Four joints at the back of a folding cart turn on the same kind of permanent pin: two at the shelf seams and two where braces meet a slider. Datum: the outer face of the plate that holds the pin.

- Holding plate: steel, 2.5 mm thick, 4.7 mm hole.
- At a seam, these turn on the pin: a 2.5 mm lug, a 1.6 mm nylon washer and a 2.8 mm flat. The steel holes are 6.3 mm.
- At a brace: a 6 mm tube with a nylon bush, 6.4 mm bore, and its 1 mm flange.
- Both stacks need 0.5 to 0.8 mm of end play after fixing.
- Nothing may stand more than 10.3 mm out from the datum at a brace. Behind the plate, a 6 mm radius round the axis is free.
- Worst load at a seam: 257 N at 6 mm from the datum and 507 N at 1.55 mm, in the same direction.
- Damp; 120,000 a year.

The stacks are 6.9 and 7.0 mm thick, so one shoulder length of 7.6 mm serves all four joints with 0.6 to 0.7 mm of play. The shoulder is 6 mm in diameter and seats on the holding plate. The riveter then squeezes only the plate, and the joint stays free.

At 120,000 a year the pin is cold-headed from C10C wire, soft enough to upset, and zinc plated. Its 4.5 mm tail passes through the plate and is set to a head 6.8 mm wide and 1.6 mm high, inside the free radius.

The tail is the weakest section. The two loads give (257 × 6 + 507 × 1.55) / 8.95 = 260 MPa, against about 350 MPa for the headed wire.

The outer head is a 9.5 mm dome, 2.5 mm high. With the shoulder it stands 10.1 mm out, which just fits at a brace.

CAD program (CadQuery, mm):

```python
"""Long rivet."""

import math
import cadquery as cq

SLIM = (6, 13, 0.8, 1.5)  # brace tube: width, depth, wall, corner radius
PLATE_T = 2.5
PLAY = 0.3
HEAD_D, HEAD_H, HEAD_RIM = 9.5, 2.5, 0.5
PIN_D = 6
TAIL_D = 4.5
UPSET_D = 6.8
UPSET_H = 1.6
FLANGE_T = 1
LONG_SHOULDER = SLIM[0] + FLANGE_T + 2 * PLAY
shoulder = LONG_SHOULDER
upset = True

spare = UPSET_H * (UPSET_D / TAIL_D) ** 2
tail = ([(TAIL_D / 2, -PLATE_T), (UPSET_D / 2, -PLATE_T), (UPSET_D / 2, -PLATE_T - UPSET_H), (0, -PLATE_T - UPSET_H)]
        if upset else [(TAIL_D / 2, -PLATE_T - spare), (0, -PLATE_T - spare)])
rim, crown = (HEAD_D / 2, shoulder + HEAD_RIM), (0, shoulder + HEAD_H)

# the domed head is a spherical cap, level at the crown
dome_h = HEAD_H - HEAD_RIM
dome_r = ((HEAD_D / 2) ** 2 + dome_h ** 2) / (2 * dome_h)
half_angle = math.atan2(dome_h, HEAD_D / 2)
dome_mid = (dome_r * math.sin(half_angle), crown[1] - dome_r * (1 - math.cos(half_angle)))

rivet = (
    cq.Workplane("XZ")
    .moveTo(*crown)
    .threePointArc(dome_mid, rim)
    .lineTo(HEAD_D / 2, shoulder)
    .lineTo(PIN_D / 2, shoulder)
    .lineTo(PIN_D / 2, 0)
    .lineTo(TAIL_D / 2, 0)
    .polyline(tail, includeCurrent=True)
    .close()
    .revolve(360, (0, 0, 0), (0, 1, 0))
)

result = rivet
```
